A worm drive sits in a 35 mm sleeve that must turn a quarter turn in its housing but never slide out. The sleeve has a flange 39 mm across and 3 mm thick, lying on the housing's end face, which has room for a circle 55 mm across; the sleeve itself carries on outward. This part keeps the flange in place against 1.1 kN of outward push, with as little end play as can be had. A collar turns 8.2 mm above the end face, so nothing may stand higher. Annual quantity is 1,500.

A ring over the flange does the job. It is turned from 11SMnPb30, 54 mm across and 8 mm thick, with a 36 mm bore that lets the sleeve turn freely.

A recess 39.4 mm across and 3.01 mm deep takes the flange. That 0.01 mm is the end play, which is finer than turning alone will hold, so the foot is ground at fitting until the flange just turns. The lip over the flange is 1.5 mm wide all round, and 1.1 kN presses on it with about 6 MPa.

Four M3 screws on 22.8 mm radius share the push: 275 N each, or 55 MPa in the thread. Their counterbores are 3.5 mm deep, so the heads sit below the face and the collar passes over.

The model, in build123d:

```python
"""Limit plate."""

from build123d import *

CAP_HOLE = {3: (3.4, 6), 4: (4.5, 8), 6: (6.6, 11), 8: (9, 14), 10: (11, 18)}  # clearance hole, counterbore
FITTED = 0.01
EDGE = 0.5
SLEEVE_D = 35
SLEEVE_FLANGE_D = 39
SLEEVE_FLANGE_T = 3
LIMIT_D, LIMIT_T, LIMIT_SCREW_R, LIMIT_SEAT, LIMIT_TAP = 54, 8, 22.8, 4.5, (3, 8)


def half_section(*corners):
    """The section of a turned piece, from corners (diameter, z) or (diameter, z, chamfer); a negative chamfer is a radius."""
    with BuildSketch(Plane.XZ) as section:
        Polygon(*[(d / 2, z) for d, z, *_ in corners], align=None)
        for d, z, size in (c for c in corners if len(c) == 3):
            corner = section.vertices().sort_by_distance((d / 2, z, 0))[0]
            chamfer(corner, size) if size > 0 else fillet(corner, -size)
    return section.sketch


def counterbored(d, depth):
    CounterBoreHole(CAP_HOLE[d][0] / 2, CAP_HOLE[d][1] / 2, depth)


def limit_section(foot=0):
    recess_d, recess_h, bore = SLEEVE_FLANGE_D + 0.4, SLEEVE_FLANGE_T + FITTED, SLEEVE_D + 1
    return half_section((recess_d, foot), (LIMIT_D, foot), (LIMIT_D, LIMIT_T, EDGE), (bore, LIMIT_T), (bore, recess_h), (recess_d, recess_h))


with BuildPart() as plate:
    revolve(limit_section(), Axis.Z)
    with Locations((0, 0, LIMIT_T)), PolarLocations(LIMIT_SCREW_R, 4, 45):
        counterbored(LIMIT_TAP[0], LIMIT_T - LIMIT_SEAT)

result = plate.part
```
